A mower's cutting deck is a 5 mm steel plate with a wing on each side, and a cutter motor hangs under each wing. When a cutter hits a root, 620 N pushes it rearward 181 mm below the plate, and the wing twists. This piece stiffens one wing from above.

Measure outward from the upright steel cheek where the wing begins. The wing is 100 mm wide and 201.5 mm long, and the motor's axis lies at 153.5 mm. The motor's three nuts and its cable gland stand up through the wing and need a spanner from above; the nearest nut is at 116 mm. The piece may be welded to plate and cheek. The cheek has a 24 mm hole, centred 30 mm above the plate's top and 21 mm behind the wing's middle line. It stays inside the hull, in damp air. Needed: 400 a year.

The root's push makes 620 x 0.181 = 112 N m of twist. The bare plate would see about 134 MPa and turn some 3° by the motor's axis, which moves the blade tips up or down by 7 mm and back by 11 mm. A closed section is the cure.

I fold a channel from 3 mm S235, 94 mm wide and 28 mm high, and weld it upside down on the wing, and by its inner end to the cheek, which takes up the twist. With the plate it encloses about 91 x 29 mm, and the shear there falls to 112,000 / (2 x 2,640 x 3) = 7 MPa. The width leaves 3 mm of plate on each side for the weld. The cheek's hole breaks the roof's seam for some 23 mm of its 94 mm, which so low a stress allows.

The roof stops at 104.5 mm, ahead of the nearest nut, so a spanner reaches all three nuts and the gland. Beyond it the two walls run on past the motor as ribs, 20 mm high, to 189.5 mm. The open stretch up to the motor must still be tested. One blank with two bends gives the whole shape, and it fits either wing.

CAD program (build123d, mm):

```python
"""Wing box. Welded on a wing of the deck's plate, it closes a box against twisting; its walls run on past the motor as ribs.
y runs outward from the mower's middle, so the cheek's face lies at y = 81.5 (LUG_Y); x = 0 is the wing's middle line, and z = 0 the plate's top."""

import math
from build123d import *

SIDES = (-1, 1)  # left, right


def rounded(*corners):
    """A face from corners (x, y) or (x, y, radius)."""
    runs = []
    for before, corner, after in zip(corners[-1:] + corners[:-1], corners, corners[1:] + corners[:1]):
        p, r = Vector(*corner[:2]), corner[2] if len(corner) > 2 else 0
        a, b = ((Vector(*other[:2]) - p).normalized() for other in (before, after))
        half = math.acos(a.dot(b)) / 2
        runs.append([p + a * (r / math.tan(half)), p + (a + b).normalized() * (r / math.sin(half) - r), p + b * (r / math.tan(half))] if r else [p])
    edges = [Edge.make_three_point_arc(*run) for run in runs if len(run) == 3]
    edges += [Edge.make_line(a[-1], b[0]) for a, b in zip(runs, runs[1:] + runs[:1]) if (a[-1] - b[0]).length > 1e-6]
    face = Face(Wire.combine(edges)[0])
    return face if face.normal_at().Z > 0 else -face


def band(t, *corners):
    """The section of bent sheet along a middle line; a corner (x, y) is bent at radius t, (x, y, radius) at that inside radius."""
    points, sides = [Vector(*c[:2]) for c in corners], []
    ways = [(b - a).normalized() for a, b in zip(points, points[1:])]
    for side in SIDES:
        row = []
        for k, (p, c) in enumerate(zip(points, corners)):
            u, v = ways[max(k - 1, 0)], ways[min(k, len(ways) - 1)]
            q = p + Vector(-u.Y - v.Y, u.X + v.X) * (side * t / 2 / (1 + u.dot(v)))
            row.append((q.X, q.Y, 0 if u is v else (c[2] if len(c) > 2 else t) + t * (u.cross(v).Z * side < 0)))
        sides.append(row)
    return rounded(*sides[0], *reversed(sides[1]))


def block(x0, x1, y0, y1, z0, z1):
    return Solid.make_box(x1 - x0, y1 - y0, z1 - z0, Plane((x0, y0, z0)))


FROM_SIDE = Plane.XZ  # sketches in (x, z), thickness toward -y
RAIL_Y = 108
CUTTERS = [(-699, 0), (-431, -235), (-431, 235)]
TUBE = 30
INSIDE_Y = RAIL_Y - TUBE / 2
LINK_T = 8
LINK_PIN, LINK_WASHER = 12, (20, 10.2, 1.5)
LINK_PLAY = (LINK_PIN - LINK_T - 1 - LINK_WASHER[2]) / 2  # the deck hangs on links, and each floats this far either way on its pin
LINK_Y = INSIDE_Y - LINK_PLAY - 1 - LINK_T
LUG_Y = LINK_Y - 1 - LINK_PLAY
WING_BOX = (47, 28, 3, 186)

(half, h, t, roof), end = WING_BOX, CUTTERS[2][1] + 36
with BuildPart() as box:
    with BuildSketch(FROM_SIDE.offset(-LUG_Y)):
        add(band(t, (t / 2 - half, 0), (t / 2 - half, h - t / 2), (half - t / 2, h - t / 2), (half - t / 2, 0)))
    extrude(amount=LUG_Y - end)
    add(block(-half, half, roof, end, h - 2 * t - 2, h), mode=Mode.SUBTRACT)

result = box.part
```
